Grabs in mud and grit need 480 of these bearings a year. Each sits in an 80 mm bore of a steel hub and runs on a hardened pin of 64.8 mm, with about 0.2 mm of play once fitted. Grease arrives at the inner end and must cross the loaded side to reach the seal at the outer end. The hub is 217 mm long and holds two bearings, two 7 mm seal rooms and at least 50 mm of grease room. A bearing takes 150 kN while swinging through up to 70°, and 355 kN standing still.

Slow swinging under high pressure suits greased phosphor bronze on a hard pin. The hub has room for 76 mm; the bush is 70 mm long. Less its lead-ins and a fifth for the groove, it bears on about 3,540 mm²: 42 MPa in motion and 100 MPa at rest.

It is turned from cast tube, outside and bore in one chucking, so that the 7.5 mm wall is even. The outside is 80.1 mm, which gives 0.1 mm of interference. Pressing closes the bore by about 0.07 mm, so it is made 65.07 mm and ends near 65.0 mm.

A swinging joint does not carry grease right round. A spiral groove, 4 mm wide and 1.5 mm deep with a 20 mm lead, therefore crosses the loaded side three to four times and opens at both ends.

The model, in CadQuery:

```python
"""Main bush. A spiral groove leads the grease from the room between the bushes across the loaded side, and out to the dust seal."""

import cadquery as cq

PIN_D = 65
PRESS, CLOSURE = 0.1, 0.07  # interference of the bushes, and how far it closes their bores, which are made so much over size
EDGE = 1  # lead-in of the bore and the outside, at both ends
MAIN_BUSH_D = 80
MAIN_BUSH_L = 70
SPIRAL_LEAD, SPIRAL_GROOVE = 20, (4, 1.5)  # grease way of the main bushes

bore, (width, depth) = PIN_D + CLOSURE, SPIRAL_GROOVE
turn = cq.Workplane(obj=cq.Wire.makeHelix(SPIRAL_LEAD, SPIRAL_LEAD, bore / 2))
groove = (
    cq.Workplane("XZ")
    .center(bore / 2, 0)
    .rect(2 * depth, width)
    .sweep(turn, isFrenet=True)
)
bush = (
    cq.Workplane("XY")
    .circle((MAIN_BUSH_D + PRESS) / 2)
    .circle(bore / 2)
    .extrude(MAIN_BUSH_L)
    .edges("%CIRCLE")
    .chamfer(EDGE)
)
for z in range(-SPIRAL_LEAD // 2, MAIN_BUSH_L + SPIRAL_LEAD // 2, SPIRAL_LEAD):
    bush = bush.cut(groove.translate((0, 0, z)))

result = bush
```
